Users push a 0.72 mm syringe needle by hand into the end of a valve's shaft. Your part catches the tip and leads it into a steel tube, 1.6 mm outside and 0.8 mm inside.

The shaft's end is cut back on one half, and the floor of that cut is the datum. A 2.9 mm bore runs 7 mm inward from it. The cut's side wall and the hub around the shaft both lie 2.5 mm from the bore's axis. The tube ends 3 mm inside the datum. With the needle fully in, the syringe's barrel stands 2.5 mm outside it.

Your part moves with the tube. During service, when the seal at the far end is off, a spring pulls the tube inward with 12 N, and it must stop within 1 mm. The user may also push inward with 30 N. Solvents and buffers, pH 2 to 9, run over it. 1,000 a year.

PEEK resists the liquids, is kind to the needle tip and can grip the tube by a press fit. The part is turned from rod.

The head is 4.4 mm across, which fits between walls 2.5 mm from the axis. It is 1.5 mm thick and stands from 0.5 to 2 mm outside the datum. So it stops the tube after 0.5 mm and stays 0.5 mm clear of the barrel.

A 60° funnel, 3 mm wide at its mouth, narrows to a 0.8 mm bore like the tube's. The stem is 2.8 mm across, free to slide in the 2.9 mm bore, and ends 1 mm short of its floor.

The socket is 1.55 mm wide and 3 mm deep for the 1.6 mm tube. The fit carries the 12 N pull; the socket's floor passes on the 30 N push.

The model, in CadQuery:

```python
"""Needle guide. z = 0 is the funnel's mouth, 2 mm outside the datum (the floor of the shaft's cut); z points into the shaft."""

import cadquery as cq

EDGE = 0.3
NEEDLE_BORE = 0.8
GUIDE_D, GUIDE_L, GUIDE_HEAD_D, GUIDE_HEAD_L, FUNNEL_D, FUNNEL_ANGLE = 2.8, 8, 4.4, 1.5, 3, 60
SOCKET_D = 1.55
SOCKET_L = 3

guide = (
    cq.Workplane("XY")
    .circle(GUIDE_HEAD_D / 2)
    .extrude(GUIDE_HEAD_L)
    .faces(">Z")
    .workplane()
    .circle(GUIDE_D / 2)
    .extrude(GUIDE_L - GUIDE_HEAD_L)
    .faces(">Z")
    .edges()
    .chamfer(EDGE)
    .faces("<Z")
    .workplane()
    .cskHole(NEEDLE_BORE, FUNNEL_D, FUNNEL_ANGLE)
    .faces(">Z")
    .workplane()
    .hole(SOCKET_D, SOCKET_L)
)

result = guide
```
